A capacitor, 8 mm across, 14 mm long and 1.2 g, hangs on two thin soldered legs in a quadcopter that shakes all the time; this part must hold its can so that the legs carry nothing. It stands on a flat metal plate that is 11 mm deep from front to rear at this place. From a datum on the plate, x left and y aft, the can's foot is centred at (0, −1.2) and 6.3 mm up, and the can rises aft from there at 35 degrees. A nut flange, 4 mm across, lies at (1.5, 3.2), and its screw stands 1 mm above the plate. Two battery leads pass close by, up to 3.6 mm above the plate, and leave a free width between them from x = −4.7 to 3.8, which narrows toward the front to −4.0 to 3.1 at y = 0. The yearly need is 1,500.

The load is tiny, so the shape follows access and room. A ring round the can, 6 mm long, stands on a sloping web and a foot of 7 × 9 mm. The foot fits on the 11 mm plate, and gives enough area for double-sided tape. It also fits between the battery leads, because its front left corner is cut off, 1.5 mm along each side: a square corner would stand about 0.4 mm into the left lead and chafe it. The cut foot clears that lead by about 0.2 mm at the closest.

The ring's bore is 8.3 mm. The saddle slides over the can along its axis after soldering and is glued, so the ring never has to pull on the legs. Its wall is 0.95 mm.

Under the foot, a slot 4.3 mm wide and 1.3 mm high fits over the nut's flange and clears the screw's end. It sets the saddle's place before the tape grips, and runs out at one side.

A 35 degree bore above an undercut slot would need slides in a mould. Powder-printed PA12 needs no tool, which suits 1,500 small pieces a year.

The part in CadQuery (millimetres):

```python
"""Capacitor saddle. The origin is the datum on the plate, at the foot's front edge and midway across its full width; the nut's flange locates the foot."""

import math
import cadquery as cq

THIN_NUT_H = 1
PRESS_NUT_FLANGE = 4
PLATE_T = 2
ARM_T = 4
CHIN_H = 8
Z_FLOOR = CHIN_H + PLATE_T
Z_ARM = Z_FLOOR + ARM_T
Z_CLAMP = Z_ARM + PLATE_T
REAR_ROOT = cq.Vector(8.8, 3.2)
STACK_Y = -22.2
PRINT_PLAY = 0.3
GROMMET_UNDER = 1.8
Z_BOARD = Z_FLOOR + THIN_NUT_H + GROMMET_UNDER
BATTERY_X = 7.3
CAPACITOR_D = 8
CAPACITOR_LEAN = 35
CAPACITOR_FOOT = cq.Vector(BATTERY_X, 21, 9.5)
SADDLE_W, SADDLE_L, SADDLE_RING, SADDLE_WALL, SADDLE_TOE = 7, 9, (3, 9), 1.1, 2.6  # holds the can on the plate
SADDLE_CORNER = 1.5  # cut off the foot's front left corner, to clear the battery lead
CAN = cq.Plane(CAPACITOR_FOOT, (1, 0, 0), (0, math.cos(math.radians(CAPACITOR_LEAN)), math.sin(math.radians(CAPACITOR_LEAN))))

can = cq.Plane(CAPACITOR_FOOT + cq.Vector(-BATTERY_X, STACK_Y, Z_BOARD - Z_CLAMP), CAN.xDir, CAN.zDir)
(start, end), outer = SADDLE_RING, CAPACITOR_D / 2 + SADDLE_WALL
under = [can.toWorldCoords((0, depth, z)).toTuple()[1:] for depth, z in ((outer, end), (0, end), (0, start), (outer, start))]

ring = cq.Workplane(can).workplane(offset=start).circle(outer).extrude(end - start)
bore = cq.Workplane(can).circle((CAPACITOR_D + PRINT_PLAY) / 2).extrude(2 * SADDLE_L, both=True)
flange = (
    cq.Workplane("XY")
    .center(REAR_ROOT.x - BATTERY_X + SADDLE_W / 2, REAR_ROOT.y)
    .slot2D(SADDLE_W + PRESS_NUT_FLANGE + PRINT_PLAY, PRESS_NUT_FLANGE + PRINT_PLAY)
    .extrude(SADDLE_TOE / 2)
)
saddle = (
    cq.Workplane("YZ")
    .polyline([(0, 0), (SADDLE_L, 0), *under, (0, SADDLE_TOE)])
    .close()
    .extrude(SADDLE_W / 2, both=True)
    .edges("|Z")
    .edges(">X")
    .chamfer(SADDLE_CORNER)
    .union(ring)
    .cut(bore)
    .cut(flange)
)

result = saddle
```
